Nine small collars go on the cross shafts of each toy robot, 180,000 a year. Eight keep headed shafts from sliding out of the beams that carry the head. The ninth spaces a crank from the cheek of its fork.

Every one sits in a gap of 5.2 mm between two flat faces, with a shaft through the middle. The shaft is a cross, 5.8 mm over rounded tips, with arms 2.3 mm wide. The holes in the faces have recesses 7.2 mm across, and the collar must not sink into them. Around the shaft there is room for 9.8 mm across.

It should hold against about 20 N along the shaft, yet a pupil must be able to push it on from either end and get it off with fingernails.

The gap gives the length: 4.8 mm leaves 0.4 mm of play in all, so the collar never clamps a turning crank. Its ends are 9 mm across, wider than the 7.2 mm recesses, so it bears on the flat face.

The hole is a cross, 5.9 mm over the tips, that slides on the shaft. Four crush ribs, 0.8 mm long, stand in its inside corners at mid-length and do the gripping; I estimate 25 N, to be tested. A tight fit over the full length would vary far more with moulding tolerance. Both mouths have a 0.3 mm lead-in, so either end goes on first.

A round groove narrows the middle to 7.8 mm for fingernails, and still leaves about 0.95 mm of wall over the cross's tips. Acetal lets the ribs yield and recover, and injection moulding forms groove and hole in one shot.

The model, in FreeCAD:

```python
"""Half bush."""

import math

import FreeCAD as App
import Part
from FreeCAD import Vector

LEAD_IN = 0.3
DRAFT, CORE_DRAFT = 0.7, 0.55
AXLE_D, AXLE_ARM, TIP_PLAY, ARM_PLAY = 5.8, 2.3, 0.1, 0.06  # the cross slides in its holes, and its flanks carry the torque
GRIP, RIB_W, RIB_L = 0.09, 0.25, 0.8  # four crush ribs hold a gear, crank or bush along the axle with about 25 N
BUSH_D, BUSH_WAIST, BUSH = 9, 7.8, 4.8


def taper(height, angle=DRAFT):
    return abs(height) * math.tan(math.radians(angle))


def cross_wire(z, tips=0.0, arms=0.0):
    """The section of the kit's cross axle, with so much more over its tips and across its arms."""
    radius, half = (AXLE_D + tips) / 2, (AXLE_ARM + arms) / 2
    reach = math.sqrt(radius**2 - half**2)
    edges = []
    for angle in (0, 90, 180, 270):
        turn = App.Rotation(Vector(0, 0, 1), angle)
        start, tip, end, corner, following = [
            turn.multVec(Vector(x, y, z))
            for x, y in [(reach, -half), (radius, 0), (reach, half), (half, half), (half, reach)]
        ]
        edges += [
            Part.Arc(start, tip, end).toShape(),
            Part.LineSegment(end, corner).toShape(),
            Part.LineSegment(corner, following).toShape(),
        ]
    return Part.Wire(edges)


def cross_room(low, high):
    """The room of a cross hole along Z, with a lead-in on its flanks and a crush rib on each inside corner.
    Two core pins meet at the ribs, in the middle."""
    corner, side = (AXLE_ARM - GRIP) / 2, RIB_W + GRIP / 2
    waist = (low + high) / 2
    levels = [(low, LEAD_IN), (low + LEAD_IN, 0), (waist, 0), (high - LEAD_IN, 0), (high, LEAD_IN)]
    sections = []
    for z, more in levels:
        wider = 2 * taper(z - waist, CORE_DRAFT)
        sections.append(cross_wire(z, TIP_PLAY + wider, ARM_PLAY + wider + 2 * more))
    room = Part.makeLoft(sections, True, True)
    ribs = [
        Part.makeBox(side, side, RIB_L, Vector(x, y, waist - RIB_L / 2))
        for x in (-corner - side, corner)
        for y in (-corner - side, corner)
    ]
    return room.cut(ribs)


length = BUSH

cross = cross_room(-length / 2, length / 2)
bush = Part.makeCylinder(BUSH_D / 2, length, Vector(0, 0, -length / 2))
bush = bush.cut(Part.makeTorus(BUSH_WAIST / 2 + 1.8, 1.8))
bush = bush.cut(cross)

result = bush
Part.show(result)
```
